- The lower half of a motor's terminal box; a lid closes it on foam. Origin: the middle of the lead hole, on the casting's seat; x along the motor, y across, z up.
- Seat: 29.5 (x) × 35 (y), its middle at y −1.25, with a 14 mm lead hole at the origin. Round it, in a step 1 mm deep, lies a foam ring 3.1 mm wide, which seals against the box's floor. M4 threads at (±11, −4), and an earth screw M4 at (10, 10).
- Terminal strip: 47 × 16.5 × 13 high, on two M2.5 posts 12 high at (±8, −15). Its clamp screws must be open to a driver from above; the motor's leads enter it from −y, and the power cable's from +y.
- Power cable: M20 gland, on the +y side.
- Lid: 78 mm square outside, hooked on at the −y side and held by two M3 screws at the other. It must be earthed through the box.
- With its lid, at most 50 mm above the seat.
- Coolant spray; 3,000 a year.

A folded box would have corner seams to weld and seal. I draw it in one piece from 1.5 mm DC01, from a laser-cut blank, then trim the flange, pierce and paint it. The trimming is needed because the draw pulls the blank's edge in unevenly, and the flange has only 0.5 mm of play inside the lid.

The gland needs a tall wall and the strip needs open sides, so the joint slopes 25 degrees. The +y wall is about 34 mm deep, measured square to the joint, and takes a 20.3 mm entry. At the −y side the depth is about 10 mm, and the strip's top stands clear of the rim.

The walls lean 3 to 20 degrees, with 7 mm corners and a 5 mm floor radius, to ease the draw. A single stroke would still tear the sheet: the radius under the flange is 2 mm, 1.3 times the thickness, and that inside the floor 3.5 mm, 2.3 times, where a draw wants at least 4 times. So the first stroke draws over 8 mm at the flange and 6 mm at the floor, and a second sets both to size before the flange is trimmed.

The flange carries the foam. A tongue 18 mm wide hooks the lid, and two 4.2 mm holes take clinched M3 posts. Paint is masked at these, and toothed washers cut through it at the M4 holes, so that the earth reaches the lid.

The part in CadQuery (millimetres):

```python
"""Terminal box, drawn on its sloping joint: the origin lies in the flange's top face, and z stands square to it.

In the brief's axes that origin is at (0, -7, 21), and the box is turned 25 degrees about x, so that its +y side is the higher.
"""

import math
import cadquery as cq

CLEAR = {2: 2.2, 2.5: 2.9, 3: 3.4, 4: 4.5, 5: 5.5, 6: 6.6}  # ISO 273 clearance holes
FLANGE = 130
HEIGHT = FLANGE / 2  # of the motor's axis above the ground
FRONT_L = 42
FRAME_L = 123
REAR_X = FRONT_L + FRAME_L
NECK_Z = 29
NECK_TOP = 72
NECK_HOLE = 14
BOX_X, BOX_Y, BOX_Z, SLOPE = REAR_X + NECK_Z, -7, 158, 25
FLOOR = HEIGHT + NECK_TOP
BOX_T, BOX_W, BOX_R, BOX_FLOOR_R, BOX_DIE_R, BOX_SIDE_DRAFT = 1.5, 64, 7, 5, 2, 4
BOX_HIGH, BOX_HIGH_DRAFT, BOX_LOW, BOX_LOW_DRAFT = 26, 3, 31, 20
RIM, RIM_R, RIM_PLAY, HOOK_SLIDE, TONGUE_W = 78, 7, 0.5, 1.8, 18
LID_T = 1.2
LID_SCREW = (31, 31)
CLINCH_D = 4.2
ENTRY_D, ENTRY_DOWN = 20.3, 15.7  # for an M20 gland (24 across flats, cable to 13) with its sealing washer
BOX_M = 4
STRIP_M = 2.5
BOX_SCREWS, EARTH, STRIP_Y = [(-11, -4), (11, -4)], (10, 10), -15  # along and across the motor from the lead hole's middle
STRIP_PITCH = 8
STRIP_POSTS = [(-STRIP_PITCH, STRIP_Y), (STRIP_PITCH, STRIP_Y)]


def tan(degrees):
    return math.tan(math.radians(degrees))


LID_SCREWS = [(side * LID_SCREW[0], LID_SCREW[1]) for side in (-1, 1)]
JOINT = cq.Location((BOX_X, BOX_Y, BOX_Z), (SLOPE, 0, 0))
BOX_FLOOR = cq.Plane(JOINT.inverse * cq.Location((BOX_X, 0, FLOOR)))  # its outer face at the lead hole's middle, in the box's own axes
ENTRY = cq.Plane((0, BOX_HIGH - ENTRY_DOWN * tan(BOX_HIGH_DRAFT), -ENTRY_DOWN), (1, 0, 0), (0, 1, -tan(BOX_HIGH_DRAFT)))
FLOOR_HOLES = [((0, 0), NECK_HOLE + 0.5), *[(p, CLEAR[BOX_M]) for p in BOX_SCREWS + [EARTH]], *[(p, CLEAR[STRIP_M]) for p in STRIP_POSTS]]
RIM_INSIDE = RIM - 2 * LID_T


def pan(walls, radius, inset, floor_radius):
    """A drawn form between flat walls (planes facing outward), with rounded edges, inset from them; the last wall is its floor."""
    form = cq.Workplane().box(2 * RIM, 2 * RIM, RIM)
    for wall in walls:
        form = form.cut(cq.Workplane(wall).workplane(offset=-inset).rect(4 * RIM, 4 * RIM).extrude(2 * RIM))
    # the four corners between the walls are the only edges this tall
    form = form.edges().filter(lambda e: e.BoundingBox().zlen > RIM / 2).fillet(radius - inset)
    return form.faces("<Z").edges().fillet(floor_radius - inset)


def box_form(inset):
    """All that lies above the box's outer face (inset 0) or its inner face (inset one thickness)."""
    walls = [cq.Plane((side * BOX_W / 2, 0, 0), (0, 1, 0), (side, 0, -tan(BOX_SIDE_DRAFT))) for side in (-1, 1)]
    walls += [
        ENTRY,
        cq.Plane((0, -BOX_LOW, 0), (1, 0, 0), (0, -1, -tan(BOX_LOW_DRAFT))),
        cq.Plane(BOX_FLOOR.origin, BOX_FLOOR.xDir, -BOX_FLOOR.zDir),
    ]
    form = (
        cq.Workplane(origin=(0, 0, inset - BOX_T))
        .box(2 * RIM, 2 * RIM, RIM, centered=(True, True, False))
        .union(pan(walls, BOX_R, inset, BOX_FLOOR_R))
    )
    mouth = form.faces("|Z").faces("<Z").val().innerWires()[0]
    return form.newObject(mouth.Edges()).fillet(BOX_DIE_R + inset)


def rim_outline():
    """The box's flange; it stops short of the lid's upper lip, so that the lid can slide onto the tongue."""
    return (
        cq.Sketch()
        .push([(0, (RIM_PLAY - HOOK_SLIDE) / 2)])
        .rect(RIM_INSIDE - 2 * RIM_PLAY, RIM_INSIDE - RIM_PLAY - HOOK_SLIDE)
        .reset()
        .vertices()
        .fillet(RIM_R - LID_T)
    )


tongue = cq.Workplane().center(0, -RIM / 2 + 3).rect(TONGUE_W, 6).extrude(-RIM).edges("|Z").fillet(1)
box = (
    cq.Workplane()
    .placeSketch(rim_outline())
    .extrude(-RIM)
    .union(tongue)
    .intersect(box_form(0))
    .cut(box_form(BOX_T))
    .cut(cq.Workplane().pushPoints(LID_SCREWS).circle(CLINCH_D / 2).extrude(-2 * BOX_T))
)
for point, d in FLOOR_HOLES:
    box = box.cut(cq.Workplane(BOX_FLOOR).moveTo(*point).circle(d / 2).extrude(2 * BOX_T, both=True))
box = box.cut(cq.Workplane(ENTRY).circle(ENTRY_D / 2).extrude(2 * BOX_T, both=True))  # cable entry

result = box
```
